- Job: the corner piece of a child's construction toy. It joins tubes on a 54 mm cubic grid and carries free-running gears.
- All positions are from its centre. It must accept a tube on any of six square directions.
- Tubes: octagonal bore, 15.4 mm across flats at the mouth, narrowing by 0.5° a side. Tube ends stop 9.7 mm out. Two connectors may share a tube, so nothing passes 27 mm.
- Gears, on three directions in one plane: hub end 16.2 mm out and 8.2 mm across; bore 5.4 mm, widening by 0.5° a side toward the hub end, where it has a 0.6 mm chamfer; a 4.9 mm bead in the bore from 23.1 to 23.4 mm, then a cone opening to 5.4 mm at 24.8 mm.
- Gears spin dry at about 90 rpm and pull off by hand. No joint may need more than 50 N.
- Worst load: 486 N·mm bending where a gear is carried.
- Tooling: a straight-opening mould, no side cores.
- 220,000 a year, for indoor play.

Three bearings, six plugs and no side cores decide the shape. I injection mould it in acetal, which is springy and runs dry, and part it through the plane of the gear pins.

Two hollow octagonal plugs lie along the mould's pull. The four arms across it are webs with fins and edge flanges, so they draw too. Two opposite flats on each plug are crowned to grip the tube by 0.4 mm. Posts between the arms stop the tubes at 9.7 mm.

Three arms end in 5.2 mm pins. The root is 5.3 mm across, so 486 N·mm gives 486/14.7 = 33 MPa, and a 0.8 mm fillet eases the corner. A 4 mm slit lets the head spring through the bead, catching 0.15 mm a side. The head's back slopes at 10°, so a gear pulls off.

A pin arm enters its tube by only 6.3 mm, because the gear's shoulder sits at 16 mm. The fourth arm is blunt and enters by 8.8 mm, as the hollow plugs do, which suits tubes that are bent most.

CAD program (CadQuery, mm):

```python
"""Connector. Hollow plugs along z, pins along +x, +y and -x, and a blunt arm along -y."""

import math
import cadquery as cq

GRID = 54                  # from connector to connector, and from gear to gear
FLATS = 8                  # of every plug and socket
DRAFT = 1                  # degrees, on the plugs' outsides and the arms' ends
SEAT_DRAFT = 0.5           # degrees, on the hollow plugs' bores, posts and journals; the tube's bore has it too, less than a plug's outside, so the tube's end, which gives most, is gripped hardest
PLAY = 0.2                 # across flats between plug and socket, and on a bearing's diameter
GRIP = 0.4                 # across two opposite crowned flats, which spring the seated tube's end a little oval
CROWN = (PLAY + GRIP) / 2  # how far the middle of such a flat swells
CROSS_CROWN = 0.05         # on the two flats square to those: the oval tube closes on them
LEAD_IN = 0.3
COVE = 0.5                 # radius in inside corners
TUBE_LENGTH = 34.6
TUBE_BORE = 15.4           # across flats at the mouths
STOP = (GRID - TUBE_LENGTH) / 2    # where a tube butts
PLUG_AF = TUBE_BORE - PLAY         # at the stop
PLUG_LENGTH = 8.8
PLUG_WALL = 1.1            # at the rim of a hollow plug
PLUG_FLAT = PLUG_AF * math.tan(math.pi / FLATS)
FLUTE, FLUTE_DEPTH = 0.9, 0.35         # along each corner of a hollow plug
ARM_ROOT = (PLUG_AF - PLUG_WALL) / 2   # fins and posts start inside that wall
PIN_ARM = 16               # to the shoulder that a gear's hub bears on
WEB, FLANGE = 1.8, 1.4
SPINE = 3.6                # the web is thicker between the fins
FIN, FIN_OFFSET, FIN_DRAFT = 1.9, 1.9, 2
FIN_GAP = 2 * FIN_OFFSET - FIN + PLUG_AF * math.tan(math.radians(FIN_DRAFT))   # between their tips
FIN_CROWN = CROSS_CROWN / (1 - FIN_GAP / PLUG_FLAT)  # over that gap, so that each tip swells by the full CROSS_CROWN
POST_WIDTH, POST_FOOT, POST_LAND, POST_NECK = 4.4, 3.5, 1, 2.2
PIN_D, PIN_LENGTH, JOURNAL = 5.2, 9.8, 6.4
PIN_FILLET = 0.8           # at its root
PAD_D, PAD = 7.2, 1.6      # it stands on a pad that bridges the fins
RAMP, NOSE = 10, 20        # degrees, behind and before the head's crest: a gear comes off and goes on by hand
BARB = 0.15                # on each side, behind the gear's bead: the short prongs pass it at about 2% strain
NECK_D, NECK_LENGTH, HEAD_LENGTH = PIN_D - 2 * BARB - PLAY, 0.3, 2.6
SLIT, SLIT_DEPTH = 1.2, 4
HEAD_START = PIN_ARM + PIN_LENGTH - HEAD_LENGTH
BEAD_D = NECK_D + PLAY                         # a ring in the bore that rides in the pin's neck


def taper(length, angle=SEAT_DRAFT):
    """How much narrower a drafted body gets over that length."""
    return 2 * length * math.tan(math.radians(angle))


def around(part, *angles):
    """Copies of the part, turned about z."""
    return part.newObject([part.rotate((0, 0, 0), (0, 0, 1), angle).val() for angle in angles])


def octagons(*rows, crowns=(0, 0), plane="XY"):
    """A loft through the system's section, a flat toward +x, at each (across flats, height) above the plane; the flats toward x and toward y may be crowned."""
    sections, base = [], cq.Plane.named(plane)
    for across_flats, height in rows:
        flat = across_flats / 2
        corner = flat * math.tan(math.pi / FLATS)
        points = []
        for k, crown in enumerate(2 * crowns):
            ridge = [(flat + crown * across_flats / rows[0][0], 0, height)] if crown else []
            side = base.rotated((0, 0, 90 * k))
            points += [side.toWorldCoords(p) for p in ((flat, -corner, height), *ridge, (flat, corner, height))]
        sections.append(cq.Wire.makePolygon(points, close=True))
    return cq.Workplane(obj=cq.Solid.makeLoft(sections, True))


def plug_rows(across_flats, start, end, angle):
    """Rows of a plug that has that size at start and narrows to a lead-in at end."""
    tip = across_flats - taper(end - start, angle)
    return (across_flats, start), (tip + taper(LEAD_IN, angle), end - LEAD_IN), (tip - 2 * LEAD_IN, end)


def hollow_plug(stop):
    """An octagonal plug along +z that enters its tube up to stop; it stands on half a web."""
    end, root = stop + PLUG_LENGTH, PLUG_AF + taper(stop, DRAFT)
    bore = PLUG_AF - taper(PLUG_LENGTH, DRAFT) - 2 * PLUG_WALL
    floor = root / 2 / math.cos(math.pi / FLATS) - FLUTE_DEPTH
    plug = (
        octagons(*plug_rows(root, 0, end, DRAFT), crowns=(CROWN, CROSS_CROWN))
        .cut(octagons((bore - taper(end), WEB / 2), (bore, end)))
        .edges().filter(lambda e: abs(e.Center().z - WEB / 2) < 0.01)
        .fillet(COVE)
    )
    # A shallow flute down each corner
    flute = (
        cq.Workplane("XZ")
        .polyline([(floor, 0), (root, 0), (root, end), (floor - taper(end, DRAFT) / 2, end)]).close()
        .extrude(FLUTE / 2, both=True)
    )
    return plug.cut(around(flute, *[(k + 0.5) * 360 / FLATS for k in range(FLATS)]))


def ribbed_arm(length):
    """The upper half of a plug along +x: a web with two edge flanges, which grip the tube, and two fins, which steady it."""
    # Web, spine, fins and flanges
    section = (
        cq.Sketch()
        .push([(0, WEB / 4)]).rect(PLUG_AF, WEB / 2)
        .push([(0, SPINE / 4)]).rect(2 * FIN_OFFSET, SPINE / 2)
        .push([(-FIN_OFFSET, STOP / 2), (FIN_OFFSET, STOP / 2)]).trapezoid(FIN, STOP, 90 - FIN_DRAFT)
        .push([(-PLUG_AF / 2, PLUG_FLAT / 4), (PLUG_AF / 2, PLUG_FLAT / 4)])
        .trapezoid(2 * FLANGE, PLUG_FLAT / 2, 90 - FIN_DRAFT)
        .reset().clean()
        .vertices(cq.selectors.BoxSelector((-PLUG_AF, WEB / 4, -1), (PLUG_AF, SPINE / 2 + WEB / 4, 1)))
        .fillet(COVE)
        .reset()
    )
    arm = cq.Workplane("YZ", origin=(ARM_ROOT, 0, 0)).placeSketch(section).extrude(length - ARM_ROOT)
    # The web runs on to the centre
    arm = arm.union(cq.Workplane().box(ARM_ROOT, PLUG_AF - FLANGE, WEB / 2, centered=(False, True, False)))
    # Trimmed to the crowned octagon, with draft on the end
    arm = arm.intersect(
        octagons(*plug_rows(PLUG_AF + taper(STOP, DRAFT), 0, length, DRAFT), crowns=(CROWN, FIN_CROWN), plane="YZ")
    )
    end = cq.Plane((length, 0, 0), (0, 1, 0), (1, 0, math.tan(math.radians(DRAFT))))
    return arm.cut(cq.Workplane(end).rect(4 * STOP, 4 * STOP).extrude(STOP))


def snap_pin():
    """A bearing pin along +x. Its head is slit and flattened along the slit, so the two halves spring through the gear's bead."""
    tip, neck_r = PIN_ARM + PIN_LENGTH, NECK_D / 2
    ramp, nose = math.tan(math.radians(RAMP)), math.tan(math.radians(NOSE))
    crest = HEAD_LENGTH * nose / (ramp + nose)
    # Barrel head, no wider than the journal
    head = (
        cq.Workplane()
        .polyline([(HEAD_START, 0), (tip, 0), (tip, neck_r), (HEAD_START + crest, neck_r + crest * ramp), (HEAD_START, neck_r)]).close()
        .revolve(360, (0, 0, 0), (1, 0, 0))
        .faces(">X").edges().fillet(LEAD_IN)
        .intersect(cq.Workplane("YZ", origin=(HEAD_START, 0, 0)).slot2D(PIN_D, BEAD_D).extrude(HEAD_LENGTH))
    )
    # Pad, journal with the bore's taper, and neck
    shank = (
        cq.Workplane()
        .polyline([(PIN_ARM - PAD, 0), (HEAD_START, 0), (HEAD_START, neck_r), (HEAD_START - NECK_LENGTH, neck_r), (PIN_ARM + JOURNAL, PIN_D / 2),
                   (PIN_ARM, (PIN_D + taper(JOURNAL)) / 2), (PIN_ARM, PAD_D / 2), (PIN_ARM - PAD, PAD_D / 2)]).close()
        .revolve(360, (0, 0, 0), (1, 0, 0))
        .edges(cq.selectors.RadiusNthSelector(-2)).fillet(PIN_FILLET)
    )
    # Slit with a round end
    slit = cq.Workplane(origin=(tip, 0, 0)).slot2D(2 * SLIT_DEPTH, SLIT).extrude(PIN_D, both=True)
    return head.union(shank).cut(slit)


def corner_stop():
    """The upper half of the post between two arms, along +x; tubes butt on its two flanks and on its top."""
    corner, half = STOP * math.sqrt(2), POST_WIDTH / 2
    back = corner - half - POST_LAND
    post = (
        cq.Workplane()
        .polyline([(ARM_ROOT, -POST_NECK / 2), (back, -POST_NECK / 2), (back, -half), (corner - half, -half), (corner, 0),
                   (corner - half, half), (back, half), (back, POST_NECK / 2), (ARM_ROOT, POST_NECK / 2)]).close()
        .extrude(STOP, taper=SEAT_DRAFT)
    )
    slope = (
        cq.Workplane("XZ")
        .polyline([(corner - half - LEAD_IN, STOP), (corner, POST_FOOT), (corner, STOP)]).close()
        .extrude(POST_WIDTH, both=True)
    )
    return post.cut(slope)


plug, post, pin = hollow_plug(STOP), corner_stop(), snap_pin()
short_arm, long_arm = ribbed_arm(PIN_ARM), ribbed_arm(STOP + PLUG_LENGTH)
connector = (
    plug
    .union(around(post, 45, 135, 225, 315))
    .union(around(short_arm, 0, 90, 180))
    .union(around(long_arm, -90))
)
connector = connector.union(connector.mirror("XY")).union(around(pin, 0, 90, 180))

result = connector
```
